An incubator's control header is a shallow steel box of about 40 N that hangs on the cabinet's front by its two end walls, and we need the bracket that joins an end wall to the cabinet, one design for both ends, 800 a year. Measured from the corner between the cabinet's front face and the inside of the end wall, at mid-height of the joint, 4.2 mm screws enter the cabinet 10.8 mm toward the middle at heights of ±55 mm, and the end wall has 5 mm holes 13 mm forward at heights of ±68 mm, reached only from outside. The header's centre of gravity is about 55 mm in front of the cabinet, a socket inside the end wall begins 32 mm forward, and the space is dry.

Each bracket carries half the header, 20 N. With the weight 55 mm forward and the cabinet screws 110 mm apart, the upper screw is pulled with 20 × 55 / 110 = 10 N. A folded angle of 1.2 mm sheet is ample.

I use galvanised DX51D, laser-cut and folded. It is hidden inside the header and stays dry, so it needs no paint.

The leg on the cabinet is 24 mm wide and has two 5 mm holes, since those screws find their thread in the cabinet. The leg on the end wall has two 3.2 mm holes: there the screws come from outside and must cut their thread in the bracket, because no hand can hold a nut inside the closed header.

That second leg is 22 mm wide and ends 10 mm before the socket. The length of 160 mm leaves 12 mm beyond the centres of the outer holes.

All holes are symmetrical about mid-height, so the bracket turned upside down fits the other end.

The model, in build123d:

```python
"""Header angle."""

from build123d import *

UP = (0, 0, 1)
FRONT = (0, -1, 0)
BACK = (0, 1, 0)
RIGHT = (1, 0, 0)
CUT, HANDS = Mode.SUBTRACT, (-1, 1)
CLEAR, PILOT = 5, 3.2  # holes for 4.2 tapping screws
SKIN = 1.2
HEAD_X = 464


def seats(out, points):
    """Places whose z axis points out of the work, as a screw's does."""
    return [Plane(p, x_dir=BACK if out[0] else RIGHT, z_dir=out).location for p in points]


ANGLE_Z = 1925  # middle of the header's two angles
ANGLE_SCREWS = seats(FRONT, [(s * 452, -SKIN, ANGLE_Z + k * 55) for k in HANDS for s in HANDS])
HEADER_SCREWS = [p for s in HANDS for p in seats((s, 0, 0), [(s * HEAD_X, -13, ANGLE_Z + k * 68) for k in HANDS])]


def about(size, middle=0):
    return middle - size / 2, middle + size / 2


def holes(places, d, reach=10, within=Location()):
    with Locations(*[within.inverse() * p for p in places]):
        Cylinder(d / 2, 2 * reach, mode=CUT)


def fold(axis, span, corners, t, radius=None):
    """Bent sheet along an axis, through its outer corners; the inner radius is one thickness unless given."""
    plane = {"X": Plane.YZ.offset(span[0]), "Y": Plane.XZ.offset(-span[1]), "Z": Plane.XY.offset(span[0])}[axis]
    a, b, c = map(Vector, corners[:3])
    outer = [Vector(p) for p in (corners if (b - a).cross(c - b).Z > 0 else corners[::-1])]
    left = [Vector(UP).cross(q - p).normalized() for p, q in zip(outer, outer[1:])]
    inner = [p + (m + n) * t / (1 + m.dot(n)) for p, m, n in zip(outer, left[:1] + left, left + left[-1:])]
    with BuildSketch(plane) as section:
        Polygon(*outer, *inner[::-1], align=None)
        for points, r in (outer, (radius or t) + t), (inner, radius or t):
            fillet([section.vertices().sort_by_distance(p)[0] for p in points[1:-1]], r)
    extrude(section.sketch, span[1] - span[0], dir=plane.z_dir)


ANGLES = [Pos(s * (HEAD_X - SKIN), 0, ANGLE_Z) * Rot(0, 180 * (s < 0), 0) for s in HANDS]

with BuildPart() as p:
    fold("Z", about(160), [(-24, 0), (0, 0), (0, -22)], SKIN)
    holes(ANGLE_SCREWS, CLEAR, 3, ANGLES[1])
    holes(HEADER_SCREWS, PILOT, 3, ANGLES[1])

result = p.part
```
